Design the conductor that joins the outgoing wire of a 63 A circuit breaker to a flexible braid. The braid leads on to a bimetal whose setting must not feel any force from the wiring.

Dimensions are in mm from the terminal screw's axis, at the plane where the wire is clamped. x points into the case, z to the screw's head.

- An M5 screw presses down with 2000 N; a cage, 9 wide inside, presses wire up to 25 mm² against z 0. It leaves 1.9 above that plane.
- Supports: a case slot 7.2 wide and 1.7 high, at x 4.7 to 6.0, ledges under z 0 at x −4.8 to −6.2, beyond y ±3, and a case wall across the plate's outer end at x −6.2, beyond y ±2.2.
- Live metal stays 3.5 behind a window at x −8.1, y ±2.2.
- The braid's flat end, 3.8 x 4, lies on top at x 6.3 to 10.1, y −2.5 to 1.5. Its 4 mm cord then turns down beside the part, toward +y.
- A movable arm begins at x 11.1.
- Yearly need: 2 million.

Wire and braid both lie flat against this part, so it needs no bend. It is a single blank, stamped from 1.5 mm copper and tinned.

The case takes up the wiring forces. The plate is 8.2 mm wide under the screw, and its shoulders cannot enter the 7.2 mm slot. At the other end two ears rest on the ledges. They end at x −6.1, so when the wire is pulled they meet the case wall after 0.1 mm, and the pull does not reach the braid. The plate is cut back between the ears to x −4.5, so it ends 3.6 mm behind the window.

Inside the case a tail carries the braid. One corner is cut away, 2.2 mm wide and 4.2 mm long, which lets the cord turn down past the edge. The tail keeps 4.8 x 1.5 = 7.2 mm², or 8.8 A/mm² at 63 A. That is more than the 6 A/mm² of the 7 mm wide part, but only over 4.2 mm. It ends at x 10.2, 0.9 mm short of the movable arm.

Three coined grooves, 0.2 mm deep, run across the wire to hold it.

The part in CadQuery (millimetres):

```python
"""Load terminal."""

import cadquery as cq

SHOULDER = 44.5
WALL = 1.3
SCREW_X = 32.2
PLATE_T = 1.5
PLATE_W = 7
CLAMP_W = 8.2
EAR_X, WINDOW_HALF = 6.1, 2.2  # the plate ends in two ears, one on each side of the window in the hood
GROOVES, GROOVE = (-2.9, 0, 2.9), (0.6, 6, 0.2)  # coined across the plate; their edges bite into the wire
CAGE_L = 9
POCKET = (27.5, 18.3, 37, SHOULDER - WALL)

TAIL_X, TAIL_Y = -22, 1.3  # the load terminal's inner end, which takes its braid


def clamp_plate():
    """The part of a terminal plate that lies in the cage, with its ears toward -x."""
    half = [
        (SCREW_X - POCKET[0] - 0.1, CLAMP_W / 2),
        (-EAR_X, CLAMP_W / 2),
        (-EAR_X, WINDOW_HALF + 0.1),
        (-CAGE_L / 2, WINDOW_HALF + 0.1),
    ]
    return (
        cq.Workplane("XY")
        .polyline(half + [(x, -y) for x, y in half[::-1]])
        .close()
        .extrude(PLATE_T)
        .edges("|Z")
        .edges("not >X")
        .fillet(0.5)
    )


def tail_plate():
    inside = SCREW_X - POCKET[0] + WALL
    return (
        cq.Workplane("XY")
        .polyline([
            (0, -PLATE_W / 2),
            (SCREW_X + TAIL_X, -PLATE_W / 2),
            (SCREW_X + TAIL_X, TAIL_Y),
            (inside, TAIL_Y),
            (inside, PLATE_W / 2),
            (0, PLATE_W / 2),
        ])
        .close()
        .extrude(PLATE_T)
        .edges("|Z")
        .edges(">>X[1]")
        .fillet(0.5)
        .edges("|Z and >X")
        .fillet(0.7)
    )


coin_grooves = (
    cq.Workplane("XY")
    .pushPoints([(x, 0) for x in GROOVES])
    .rect(GROOVE[0], GROOVE[1])
    .extrude(GROOVE[2])
)

plate = clamp_plate().union(tail_plate()).cut(coin_grooves)

result = plate
```
